Body of a hollow robot joint: a barrel with a side branch. Distances run from the point where their axes cross.

- **Reducer, in front:** 90 mm case with a bearing plate behind it, from the front face at 55 to a stop at 27; twelve M3 screws on an 84 circle enter 7.7.
- **Stator:** 70 mm, bonded, from 23 in front to 12 behind.
- **Rear plate:** 68 mm spigot, 93 mm plate seated 17 behind, with an 11 mm wide notch for the wires beside the branch; four M3 screws on an 85 circle enter 7.
- **Next link, on the branch:** face at 64.5; a 94 mm flange enters 5 deep. Ten M4 screws on an 82 circle enter 7.2; they stand at 30° steps, with none at the two places in line with the barrel's axis. A 3 mm radial screw on the cap's side clocks it.
- **Cap:** its skirt, 103 mm inside, fits over a 101.5 mm barrel on a rim slanted 15°, 42 behind on the axis and highest beside the branch.
- Four wires pass from the branch to the cap.
- Stopping torque is 180 N m. The joint is IP54.
- 1,800 a year.

Three mouths, many threads and 1,800 a year suit die casting in A380, with one core drawn from each mouth.

The front bores step down inward, from 90 to 70 to 68 mm, so the front core pulls straight out. Seats are cast with stock and bored.

Between stator and barrel, twelve pockets reach in from the rear and leave a 3 mm sleeve round the stator. The ribs between them stand where the reducer's screws arrive. They are 5.4 mm wide at the rear and, with 1.2° of draft, about 7 mm at those threads. Four of them also take the rear plate's screws.

The branch's floor is cored into rings and radial ribs, which put metal round the ten M4 threads without a thick disc. An 11 mm wide opening leads from its central well into the pocket beside it, and gives the wires their way to the cap.

A 5 mm blend joins barrel and branch. A low bead thickens the rim, where draft thins the wall. The outside is painted.

The model, in CadQuery:

```python
"""Large housing."""

from math import asin, cos, degrees, radians, sin, tan
import cadquery as cq

PITCH = {2: 0.4, 2.5: 0.45, 3: 0.5, 4: 0.7, 5: 0.8, 6: 1, 8: 1.25}
LEAD = 0.3  # lead-in chamfer
DIE_STOCK = 0.5
PLATE_THREAD = (3, 7)
RIM_SLANT, RIM_BEAD, RIM_BEAD_WIDTH, STEP, STEP_SLOPE = 15, 0.4, 5, 0.7, 22
SEAM_ANGLES = [side * a for side in (1, -1) for a in range(30, 151, 30)]
LAND = 1  # by which the next link's flange stands out of its recess
RIB_DRAFT, CORE_DRAFT, POCKET_DRAFT = 1.2, 1.5, 1.8
SLEEVE_WALL, BARREL_RIB, BRANCH_RIB = 3, 5.4, 2
WELL_D, WINDOW_WIDTH = 24, 10
CAP_WALL = 2
CAP_POCKET = 3
PLATE_THICK = 9
POST = 35


class Module:
    """Sizes of a joint module. Z is its axis, with the output below and the cap above; X is the branch."""

    def __init__(
        self, barrel, seam, front, rear, branch, blend, step,
        ring, flange, seam_pcd, screw, screw_rib, screw_length, pin,
        gear, gear_pcd, ribs, gear_screw, gear_sunk,
        shoulder, stator, stack_at, stack, seat, plate_angles,
    ):
        self.barrel, self.seam, self.front, self.rear = barrel, seam, front, rear
        self.branch, self.blend, self.step = branch, blend, step
        self.ring, self.flange, self.seam_pcd = ring, flange, seam_pcd
        self.screw, self.screw_rib, self.screw_length, self.pin = screw, screw_rib, screw_length, pin
        self.gear, self.gear_pcd, self.ribs = gear, gear_pcd, ribs
        self.gear_screw, self.gear_sunk = gear_screw, gear_sunk
        self.shoulder, self.stator = shoulder, stator
        self.seat, self.plate_angles = seat, plate_angles
        self.pilot = self.seam - 4
        self.recess = self.flange - LAND
        self.floor = self.branch - self.recess
        self.inside = int(self.barrel) - 6
        self.plate = self.inside - 2
        self.spigot = self.stator - 2
        self.deck = self.seat + PLATE_THICK
        self.top = self.deck + POST + CAP_WALL + CAP_POCKET
        self.stack_end = stack_at + stack
        self.wire_r = self.inside / 2 - 3.5
        self.rib_angles = [(k + 0.5) * 360 / self.ribs for k in range(self.ribs)]
        self.pin_z = LAND - self.flange / 2
        self.mid_ring = self.seam_pcd / 2 - self.screw - 1.5
        slant = radians(RIM_SLANT)
        self.rim_plane = cq.Plane((0, 0, self.rear), (cos(slant), 0, sin(slant)), (-sin(slant), 0, cos(slant)))
        self.socket = cq.Plane((self.branch, 0, 0), (0, 0, 1), (1, 0, 0))


LARGE = Module(
    barrel=101.5, seam=98, front=55, rear=42, branch=64.5, blend=5, step=(36, 54),
    ring=4.5, flange=6, seam_pcd=82, screw=4, screw_rib=6.6, screw_length=14, pin=3,
    gear=90, gear_pcd=84, ribs=12, gear_screw=35, gear_sunk=5.2,
    shoulder=-27, stator=70, stack_at=-23, stack=35,
    seat=17, plate_angles=(75, 165, 255, 345))


def polar(radius, angle):
    return radius * cos(radians(angle)), radius * sin(radians(angle))


def at_angles(radius, angles):
    return [polar(radius, angle) for angle in angles]


def turned(*points):
    """A solid about Z, from the (diameter, z) of half its section."""
    return cq.Workplane("XZ").polyline([(d / 2, z) for d, z in points]).close().revolve(360, (0, 0, 0), (0, 1, 0))


def long_cylinder(m, radius):
    """A cylinder about Z, longer than the housing, with its seam away from the branch."""
    return cq.Workplane("XY").cylinder(2 * m.top, radius).rotate((0, 0, 0), (0, 0, 1), 180)


def beyond(plane, offset=0):
    """A block that fills the room above a plane."""
    return cq.Workplane(plane).workplane(offset=offset).rect(300, 300).extrude(150)


def thread_depth(d, engaged):
    return engaged + 1.6 * PITCH[d]


def core_depth(d, engaged):
    return thread_depth(d, engaged) + 1.6 * PITCH[d]


def tap(body, plane, points, d, engaged):
    """Blind threads for screws that enter so far."""
    return (
        body.copyWorkplane(cq.Workplane(plane))
        .pushPoints(points).hole(d, thread_depth(d, engaged))
        .pushPoints(points).hole(d - PITCH[d], core_depth(d, engaged))
    )


def seam_socket(body, m):
    """The recess that takes a keyhole flange, its ten threads, and the notch of the locating screw."""
    recess = cq.Workplane(m.socket).circle(m.pilot / 2).extrude(-m.recess)
    lead = cq.Solid.makeCone(m.pilot / 2, m.pilot / 2 + LEAD, LEAD, cq.Vector(m.branch - LEAD, 0, 0), cq.Vector(1, 0, 0))
    notch = (
        cq.Workplane(m.socket).workplane(offset=m.pin_z - m.pin / 2 - 0.1)
        .center(m.seam / 2 - 1, 0)
        .box(4, m.pin + 0.1, m.flange, centered=(True, True, False))
    )
    floor = cq.Plane((m.floor, 0, 0), (0, 0, 1), (1, 0, 0))
    body = body.cut(recess).cut(lead).cut(notch)
    return tap(body, floor, at_angles(m.seam_pcd / 2, SEAM_ANGLES), m.screw, m.screw_length - m.flange)


def cell(inner, outer, angle, rib, corner):
    """The pocket between two rings and two radial ribs, about +X."""
    a, b = [angle / 2 - degrees(asin(rib / 2 / r)) for r in (inner, outer)]
    return (
        cq.Sketch()
        .arc(polar(outer, -b), (outer, 0), polar(outer, b))
        .segment(polar(outer, b), polar(inner, a))
        .arc(polar(inner, a), (inner, 0), polar(inner, -a))
        .close()
        .assemble()
        .vertices()
        .fillet(corner)
    )


def cored(inner, outer, angle, rib, corner, depth, draft):
    """A cell's core, which narrows by its draft on all sides."""
    inset = depth * tan(radians(draft))
    mouth = cell(inner, outer, angle, rib, corner)
    end = cell(inner + inset, outer - inset, angle, rib + 2 * inset, corner - inset)
    return cq.Workplane("XY").placeSketch(mouth, end.moved(cq.Location((0, 0, depth)))).loft(ruled=True).val()


def housing_skin(m):
    """Barrel and branch with their blend, the slanted rear rim with its bead, and the arched step near the output."""
    slope, mean = tan(radians(STEP_SLOPE)), m.barrel / 2 - STEP / 2
    low, high = -m.front - 2, -m.step[0] + 4
    arch = (
        cq.Workplane("XY", origin=(0, 0, low))
        .ellipse(mean + (low + m.step[1]) * slope, mean + (low + m.step[0]) * slope)
        .workplane(offset=high - low)
        .ellipse(mean + (high + m.step[1]) * slope, mean + (high + m.step[0]) * slope)
        .loft(ruled=True)
    )
    sunk, end = m.barrel / 2 - STEP, -m.step[0] + 3
    step_section = (
        cq.Sketch()
        .polygon([
            (m.seam / 2, -m.front - 1), ((m.barrel + 1) / 2, -m.front - 1), ((m.barrel + 1) / 2, end),
            (sunk, end), (sunk, 9 - m.front), (m.seam / 2, -m.front - 1)])
        .vertices(cq.selectors.NearestToPointSelector((sunk, 9 - m.front, 0)))
        .fillet(50)
    )
    step = cq.Workplane("XZ").placeSketch(step_section).revolve(360, (0, 0, 0), (0, 1, 0)).cut(arch)
    bead = (
        long_cylinder(m, m.barrel / 2 + RIM_BEAD)
        .intersect(beyond(m.rim_plane, -RIM_BEAD_WIDTH))
        .edges("%ELLIPSE")
        .chamfer(2 * RIM_BEAD)
    )
    branch = cq.Workplane(m.socket).workplane(offset=-m.branch).circle(m.seam / 2).extrude(m.branch)
    return (
        long_cylinder(m, m.barrel / 2)
        .union(branch)
        .edges("%BSPLINE")
        .fillet(m.blend)
        .union(bead)
        .cut(beyond(m.rim_plane))
        .cut(beyond(cq.Plane((0, 0, -m.front), (1, 0, 0), (0, 0, -1))))
        .cut(step)
    )


def front_core(m):
    # The seats of reducer, stator and rear plate as cast
    points, z = [(0, -m.front - DIE_STOCK)], -m.front - DIE_STOCK
    for d, end in ((m.gear, m.shoulder - DIE_STOCK), (m.stator, m.stack_end - DIE_STOCK), (m.spigot - 1, m.seat + DIE_STOCK)):
        points += [(d - DIE_STOCK, z), (d - DIE_STOCK - 2 * (end - z) * tan(radians(CORE_DRAFT)), end)]
        z = end
    return turned(*points, (0, z))


def rear_core(m):
    """The room under the cap, and the pockets between the stator's sleeve and the barrel."""
    z = m.seat + DIE_STOCK
    pocket = cored(
        m.stator / 2 + SLEEVE_WALL, m.inside / 2 - 0.2, 360 / m.ribs, BARREL_RIB, 2.5,
        z - m.shoulder - SLEEVE_WALL, RIB_DRAFT)
    pockets = (
        cq.Workplane(cq.Plane((0, 0, z), (1, 0, 0), (0, 0, -1)))
        .polarArray(0, 0, 360, m.ribs)
        .eachpoint(lambda loc: pocket.moved(loc), True)
    )
    room = turned((0, z), (m.inside, z), (m.inside + 2 * (m.top - z) * tan(radians(CORE_DRAFT)), m.top), (0, m.top))
    return room.union(pockets)


def branch_core(m):
    """The branch's recess as cast: two rings of pockets, the well in the middle and the wire opening."""
    floor = cq.Plane((m.floor + DIE_STOCK, 0, 0), (0, 0, 1), (-1, 0, 0))
    outer = cored(m.mid_ring + BRANCH_RIB, m.pilot / 2 - 1.2, 30, m.screw_rib, 2.2, 0.34 * m.seam, POCKET_DRAFT)
    inner = cored(WELL_D / 2 + BRANCH_RIB, m.mid_ring, 30, BRANCH_RIB, 1.8, 0.26 * m.seam, POCKET_DRAFT)
    double = cored(WELL_D / 2 + BRANCH_RIB, m.mid_ring, 60, BRANCH_RIB, 1.8, 0.2 * m.seam, POCKET_DRAFT)
    window = (
        cq.Workplane(floor)
        .center(m.mid_ring / 2 - 4, 0)
        .placeSketch(cq.Sketch().rect(m.mid_ring + 4, WINDOW_WIDTH + 1).vertices().fillet(3))
        .extrude(m.floor - m.wire_r + 1, taper=POCKET_DRAFT)
    )
    recess = cq.Solid.makeCone(
        m.pilot / 2 - 0.8, m.pilot / 2 - 0.4, m.recess, cq.Vector(m.floor + DIE_STOCK, 0, 0), cq.Vector(1, 0, 0))
    return (
        cq.Workplane(floor)
        .circle(WELL_D / 2)
        .extrude(0.2 * m.seam, taper=POCKET_DRAFT)
        .union(cq.Workplane(obj=double.moved(floor.location)))
        .union(cq.Workplane(floor).polarArray(0, 45, 270, 10).eachpoint(lambda loc: inner.moved(loc), True))
        .union(cq.Workplane(floor).polarArray(0, 15, 360, 12).eachpoint(lambda loc: outer.moved(loc), True))
        .cut(long_cylinder(m, m.barrel / 2 + 0.5))
        .union(window)
        .union(cq.Workplane(obj=recess))
    )


def housing_casting(m):
    return housing_skin(m).cut(front_core(m)).cut(rear_core(m)).cut(branch_core(m))


def gear_screw_seat(m):
    return -m.front - m.ring + m.gear_sunk


def gear_screw_engaged(m):
    return gear_screw_seat(m) + m.gear_screw - m.shoulder


m = LARGE

part = housing_casting(m).cut(turned(
    (0, -m.front), (m.gear + 2 * LEAD, -m.front), (m.gear, -m.front + LEAD), (m.gear, m.shoulder),
    (m.stator + 2 * LEAD, m.shoulder), (m.stator, m.shoulder + LEAD), (m.stator, m.stack_end),
    (m.spigot, m.stack_end), (m.spigot, m.seat - LEAD), (m.spigot + 2 * LEAD, m.seat),
    (m.plate + 1, m.seat), (m.plate + 1, m.deck), (0, m.deck)))
part = tap(
    part, cq.Plane((0, 0, m.shoulder), (1, 0, 0), (0, 0, -1)),
    at_angles(m.gear_pcd / 2, m.rib_angles), 3, gear_screw_engaged(m))
part = tap(
    part, cq.Plane((0, 0, m.seat), (1, 0, 0), (0, 0, 1)),
    at_angles(m.plate / 2 - 4, m.plate_angles), *PLATE_THREAD)
part = seam_socket(part, m)

result = part
```
